Our shelter's outward-opening door needs something at its head to shut against, near the latch side.

Datum: the top face of the head rail, a 19 mm square steel tube, and its axis. That face is 1.91 m above the ground, and people walk in under it. The door's top bar is also 19 mm square and hangs directly below, its upper face 25 mm under the datum. Cloth 0.5 mm thick, drawn as 1 mm, covers its inner face, which must come to rest in line with the rail. Steel stops on the latch jamb, 1510 mm long in all, catch the door's stile in that same line.

Measured along the rail from the doorway's middle, the space from 27 mm on the hinge side to 349 mm on the latch side is free. A strap and a hub bound it.

In a gale the door presses inward here with about 80 N, and people will slam it. The part stays outdoors for a season. One per shelter, 1,500 a year.

As drawn, the door stops with its cloth 10.5 mm inside the rail's axis, so I set a steel face there. The real cloth is 0.5 mm thinner, so the jamb's stops catch the door first and the bar has 0.5 mm left to go, which does no harm. The part is an angle: one flange lies on top of the rail, and the leg hangs down inside it. On top, the rivets are out of the door's way.

The leg ends 33 mm below the rail's top and so laps the door's bar by 8 mm. It runs 280 mm from the doorway's middle toward the latch, which spreads the blow.

Sheet of 1.5 mm S235 is enough for the gale. With 80 N at the leg's tip, 33 mm down, the bending is 2.6 N·m; on 105 mm³ that is 25 MPa. A slam is harder: the leg yields at about 750 N, which a hard slam on the leg alone could pass. It relies on the jamb's stops, over five times as long, to take most of the blow.

Three 4.2 mm holes take blind rivets, 30 mm from each end and in the middle. At 1,500 a year it is laser cut, brushed to round its edges, bent once on the brake and powder coated, with no tooling of its own.

The leg ends 1.88 m above the ground, where a bare 1.5 mm sheet edge with square corners can cut a tall person's head. So the leg's two lower corners are rounded to 5 mm, and its lower edges to 0.5 mm ahead of coating. The edges' rounding runs on up both ends, which a head can meet too.

CAD program (CadQuery, mm):

```python
"""Head stop. An angle on top of the head rail; the door's top bar, in its cloth, shuts against the leg."""

import cadquery as cq

POLE = 19
THIN = 1.5
CLOTH = 1  # for webbing, and for flame-retardant, PU-coated polyester that is really half as thick
RIVET_HOLE = 4.2
SPACER = 6
HEAD_STOP = (0, 280)
RIVET_END = 30
CORNER_RADIUS = 5  # of the leg's lower corners, which people walk in under
EDGE_RADIUS = 0.5


def rivet_row(start, end):
    return start + RIVET_END, (start + end) / 2, end - RIVET_END


leg = POLE / 2 + CLOTH
bottom = -POLE - SPACER - 8
stop = (
    cq.Workplane("YZ", origin=(HEAD_STOP[0], 0, 0))
    .moveTo(-POLE / 2, THIN)
    .lineTo(leg - THIN, THIN)
    .tangentArcPoint((leg + THIN, -THIN), relative=False)
    .lineTo(leg + THIN, bottom)
    .lineTo(leg, bottom)
    .lineTo(leg, -THIN)
    .tangentArcPoint((leg - THIN, 0), relative=False)
    .lineTo(-POLE / 2, 0)
    .close()
    .extrude(HEAD_STOP[1] - HEAD_STOP[0])
    .faces("<Z").edges("|Y").fillet(CORNER_RADIUS)
    .faces("<Z").edges("|X").fillet(EDGE_RADIUS)  # runs on round the corners and up the ends
)
stop = (
    stop.copyWorkplane(cq.Workplane("XY", origin=(0, 0, THIN)))
    .pushPoints([(x, 0) for x in rivet_row(*HEAD_STOP)])
    .hole(RIVET_HOLE)
)

result = stop
```
